Positions: x from the robot's middle, y forward, z up from the ground, in mm.

- Job: line the hand opening in the nose of a pool robot, so that fingers closing round the carrying bar meet a smooth pocket and not the leads inside the hull.
- The deck above has a 2.5 wall. Its hand hole is 172 wide and runs from y 114 to about y 146. Its front wall has a window from z 176.5 to z 207, 168 wide at the foot and 196 at the top.
- The deck offers two flat boss faces at z 205, at x ±104, y 120, each for a 2.9 screw.
- A cover under the carrying bar, 186 wide and from y 138 forward, hangs down to z 206.
- A foam block below reaches z 160. Above it the shell has a ledge, from y 162 forward, which rises gently and reaches z 167 at y 173.
- The 200 N lifting load goes into the deck's bar; this part feels only fingers.
- Chlorinated water and sun. Water must run out.
- 20,000 a year.

The pocket has to join a hole in the top to a window in the front, and leave room for knuckles between them.

- It is a bowl, 150 wide at its floor and 192 at z 205. Its back slopes from y 152 at the floor to y 115, under the rear edge of the hand hole.
- The floor lies at z 178, 1.5 above the window's foot, so water runs out forwards.
- Injection moulded in ASA, which stands sun and pool water and can match the deck. The hollow widens upward all the way, so one plain core forms it; the mould parts at the ears.
- Walls are 2.4, and thin to about 2 at the rim, where both faces have draft: there is no lifting load to carry.
- Two ears, 2.5 thick, lie against the deck's bosses with 3.4 holes for the screws.
- Two feet hold up the front of the bowl. Both screws stand at y 120, so without feet a finger that presses 50 N on the floor at y 165 would twist each ear with 50 x 45 / 2 = 1,125 Nmm. In a section of 9 x 2.5 that is about 70 MPa of shear, and ASA yields near 27. The feet are 10 wide and 1.4 thick, at x ±50, y 172, and reach down to z 167.3, 0.3 clear of the shell's ledge. So the bowl tilts by only 0.3 / 52 = 0.006 rad before they land. Over the 3 or so of each ear that is free to twist, with a shear modulus of 800 MPa, that makes 800 x 2.5 x 0.006 / 3 = 4 MPa. At 0.6 of the floor's thickness the feet hardly mark the pocket with sinks.
- Above the ears the rim follows the deck's inner face 0.5 below it, so that the ears seat first and the rim never holds them off.

The part in CadQuery (millimetres):

```python
"""Handle scoop."""

import math
import cadquery as cq

WALL = 2.5
CLEAR = {2.9: 3.4}  # clearance hole
SCOOP = [(178, 75, 152), (181, 84, 137), (190, 91, 124), (205, 96, 115)]  # z, half width, y of its back
SCOOP_SCREW = (104, 120)
HULL_REAR = [
    ((0, -210, 60), (0, -209, 88), (0, -207, 115), (0, -203, 140), (0, -196, 169), (0, -187, 188)),
    ((60, -210, 60), (59, -209, 88), (57, -207, 115), (55, -202, 140), (52, -195, 170), (46, -186, 188)),
    ((120, -210, 60), (115, -209, 90), (108, -205, 120), (102, -198, 144), (93, -190, 173), (82, -182, 190)),
    ((177, -207, 66), (169, -206, 108), (150, -194, 133), (138, -187, 155), (124, -179, 178), (104, -174, 194)),
    ((193, -186, 124), (184, -185, 150), (167, -178, 152), (152, -167, 167), (138, -163, 183), (114, -160, 198)),
    ((192, -148, 147), (179, -147, 164), (164, -146, 152), (154, -143, 170), (142, -139, 186), (116, -136, 204)),
    ((192, -106, 146), (185, -105, 164), (167, -103, 151), (153, -102, 172), (141, -100, 190), (116, -99, 210)),
    ((192, -59, 146), (186, -59, 164), (168, -55, 151), (154, -53, 173), (139, -53, 195), (116, -53, 215)),
    ((171, -54, 141), (162, -49, 149), (160, -48, 160), (154, -47, 173), (139, -47, 196), (116, -47, 216)),
    ((171, 0, 141), (162, 0, 149), (160, 0, 161), (156, 0, 174), (136, 0, 201), (116, 0, 220))]
FLANK = (7, 8, 9)  # stations on the straight flanks; the band round the deck leaves out the middle one
BEVEL_NOSE = [((156, 58, 178), (134, 57, 205), (117, 56, 223)), ((150, 113, 189), (133, 108, 208), (116, 104, 225)),
              ((131, 156, 201), (118, 144, 214), (104, 133, 227)), ((97, 175, 206), (88, 162, 218), (79, 148, 229)),
              ((52, 183, 209), (48, 169, 220), (44, 155, 230)), ((0, 186, 211), (0, 172, 221), (0, 157, 231))]
CROWN = [(-208, 170, 44, 170, 172), (-186, 188, 49, 188, 188), (-168, 200, 56, 199, 196), (-150, 209, 61, 207.5, 201), (-128, 216, 65, 214, 205), (-104, 220, 68, 218, 209),
         (-78, 222, 69, 220.5, 212.5), (-50, 223.5, 69, 222, 215.5), (-20, 225, 70, 223.5, 218.5), (10, 226.5, 70, 224.5, 220.5), (40, 228, 70, 226, 222.5), (70, 229, 70, 227, 224),
         (100, 230, 70, 228, 225), (130, 230.5, 70, 228.5, 225.5), (160, 230.5, 70, 228.5, 225.5), (196, 230, 70, 228, 225)]
BROW = [((0, -150, 170), (0, -145, 210)), ((110, -130, 170), (106, -126, 210)), ((157, -65, 170), (150, -65, 210)), ((157, 0, 174), (150, 0, 210)), ((151, 65, 150), (141, 65, 205)),
        ((141, 122, 160), (132, 116, 209)), ((123, 157, 165), (117, 145, 214)), ((90, 176, 168), (87, 162, 218)), ((48, 185, 169), (47, 169, 220)), ((0, 187, 169), (0, 172, 221))]
CROWN_X = (0, 28, 49, 62, 68, 73, 80, 95, 120, 175)  # spacing of the points across the top
SIDES = (1, -1)


def tan(degrees):
    return math.tan(math.radians(degrees))


def outline(z, x, y, grow=0):
    """The rounded section of the scoop at z, offset outward by grow."""
    x, back, front, r = x + grow, y - grow, 215 + grow, 13 + grow
    return (
        cq.Workplane("XY", origin=(0, 0, z))
        .moveTo(r - x, back)
        .lineTo(x - r, back)
        .tangentArcPoint((r, r))
        .lineTo(x, front - r)
        .tangentArcPoint((-r, r))
        .lineTo(r - x, front)
        .tangentArcPoint((-r, -r))
        .lineTo(-x, back + r)
        .tangentArcPoint((r, -r))
        .close()
        .val()
    )


def ring(half):
    """A closed symmetric curve through stations from the rear's middle to the nose's."""
    points = half + [cq.Vector(-p.x, p.y, p.z) for p in half[-2:0:-1]]
    edge = cq.Edge.makeSpline(points, periodic=True, parameters=list(range(len(points) + 1)))
    return cq.Wire.assembleEdges([edge])


def level(points, z):
    return [cq.Vector(p.x, p.y, z) for p in points]


def bezier(points, t):
    return points[0] if len(points) == 1 else bezier([a + (b - a) * t for a, b in zip(points, points[1:])], t)


def offset_band(stations, inset, steps):
    """A band of rings, inset from the skin. stations: for each, a list of Bezier points."""
    last = len(stations) - 1

    def point(k, t):
        at = lambda j, u: bezier(stations[j], u)
        if k in (0, last):
            run = cq.Vector(1 if k == 0 else -1, 0, 0)
        else:
            run = (at(k + 1, t) - at(k, t)).normalized() + (at(k, t) - at(k - 1, t)).normalized()
        normal = run.cross(at(k, t + 0.01) - at(k, t - 0.01)).normalized()
        return at(k, t) - normal * inset

    return [[point(k, i / steps) for k in range(last + 1)] for i in range(steps + 1)]


def skin(rings, ruled=False):
    """The side faces of a loft through rings, without its flat ends."""
    return [f for f in cq.Solid.makeLoft(rings, ruled).Faces() if f.geomType() != "PLANE"]


def lofted(band, low, high):
    """The solid inside a band of rings, closed straight down to low and up to high."""
    rings = [ring(r) for r in band]
    bottom, top = ring(level(band[0], low)), ring(level(band[-1], high))
    faces = [
        *skin([bottom, rings[0]], ruled=True),
        *skin(rings),
        *skin([rings[-1], top], ruled=True),
        cq.Face.makeFromWires(bottom),
        cq.Face.makeFromWires(top),
    ]
    return cq.Solid.makeSolid(cq.Shell.makeShell(faces)).fix()


def arch(low, seam, high, under=0.0, over=1.0):
    """Bezier points of the arch through three points, from under to over along it."""
    low, seam, high = cq.Vector(low), cq.Vector(seam), cq.Vector(high)
    t = (seam - low).Length / ((seam - low).Length + (high - seam).Length)
    points = [low, (seam - low * (1 - t) ** 2 - high * (t * t)) * (1 / (2 * t * (1 - t))), high]
    return [bezier(points, under), bezier([bezier(points[:2], under), bezier(points[1:], under)], over), bezier(points, over)]


def bevel(inset=0):
    """The sloping band round lid and deck."""
    rows = [row[3:] for k, row in enumerate(HULL_REAR) if k != FLANK[1]] + BEVEL_NOSE
    return lofted(offset_band([arch(*row, -0.15, 1.12) for row in rows], inset, 3), 125, 245 + inset)


def crown(inset=0):
    """The top: a crowned middle panel, and a shoulder that falls away on each side of it."""
    sections = []
    for k, (y, middle, half, crease, edge) in enumerate(CROWN):
        near = CROWN[max(k - 1, 0):k + 2]
        drop = inset * math.hypot(1, (near[-1][1] - near[0][1]) / (near[-1][0] - near[0][0]))
        fall = crease - edge
        wing = [
            cq.Vector(half, y, crease),
            cq.Vector(half + 22, y, crease - 0.95 * fall),
            cq.Vector(130, y, edge - 0.1 * fall),
            cq.Vector(175, y, edge - 0.45 * fall - 2),
        ]
        right = [cq.Vector(half * f, y, middle - (middle - crease) * f * f) for f in (0, 0.4, 0.7, 0.88, 0.97)]
        right += [bezier(wing, t) for t in (0.04, 0.13, 0.3, 0.55, 1)]
        points = [cq.Vector(s * p.x, y, p.z - drop) for s, part in ((-1, right[:0:-1]), (1, right)) for p in part]
        foot = [points[-1], cq.Vector(175, y, 100 - inset), cq.Vector(-175, y, 100 - inset), points[0]]
        top = cq.Edge.makeSpline(points, parameters=[175 + s * x for s, part in ((-1, CROWN_X[:0:-1]), (1, CROWN_X)) for x in part])
        sections.append(cq.Wire.assembleEdges([top, *(cq.Edge.makeLine(a, b) for a, b in zip(foot, foot[1:]))]))
    return cq.Solid.makeLoft(sections).fix()


def brow(inset=0):
    """The upright wall round the handle."""
    stations = [[cq.Vector(a) + (cq.Vector(b) - cq.Vector(a)) * ((z - a[2]) / (b[2] - a[2])) for z in (120, 240)] for a, b in BROW]
    low, high = offset_band(stations, inset, 1)
    return cq.Solid.makeLoft([ring(level(low, 120 - inset * 0.2)), ring(level(high, 240 - inset * 0.2))], True)


def deck_body(inset=0):
    return cq.Workplane(obj=bevel(inset)).intersect(cq.Workplane(obj=crown(inset))).intersect(cq.Workplane(obj=brow(inset)))


def scoop_body(grow=0):
    """The hollow of the handle, grown by its wall."""
    z, x, y = SCOOP[-1]
    bowl = cq.Solid.makeLoft([outline(h - grow * f, u, v, grow) for (h, u, v), f in zip(SCOOP, (1, 0.8, 0.4, 0))])
    draft = 0.6 if grow else -0.6
    upper = cq.Solid.makeLoft([outline(z, x, y, grow), outline(235, x, y, grow - (235 - z) * tan(draft))], True)
    return cq.Workplane(obj=bowl).union(cq.Workplane(obj=upper))


(x, y), z = SCOOP_SCREW, SCOOP[-1][0]

ears = (
    cq.Workplane("XY", origin=(0, 0, z - 2.5))
    .pushPoints([(s * (88 + x + 4.5) / 2, y + 0.5) for s in SIDES])
    .rect(x + 4.5 - 88, 9)
    .extrude(2.5)
    .edges("|Z")
    .fillet(3)
)

# feet, which land on the shell's ledge when the floor is pressed
foot_top = SCOOP[0][0] - 1
foot_height = foot_top - 167.3
slope = 2 * foot_height * tan(0.5)
foot = (
    cq.Workplane("XY", origin=(50, 172, foot_top))
    .rect(10, 1.4)
    .workplane(offset=-foot_height)
    .rect(10 - slope, 1.4 - slope)
    .loft(ruled=True)
)

screw_holes = (
    cq.Workplane("XY", origin=(0, 0, z - 4))
    .pushPoints([(s * x, y) for s in SIDES])
    .circle(CLEAR[2.9] / 2)
    .extrude(5)
)

result = (
    scoop_body(2.4)
    .union(ears)
    .union(foot)
    .union(foot.mirror("YZ"))
    .cut(scoop_body())
    .cut(screw_holes)
    .intersect(deck_body(WALL + 0.5))
)
```
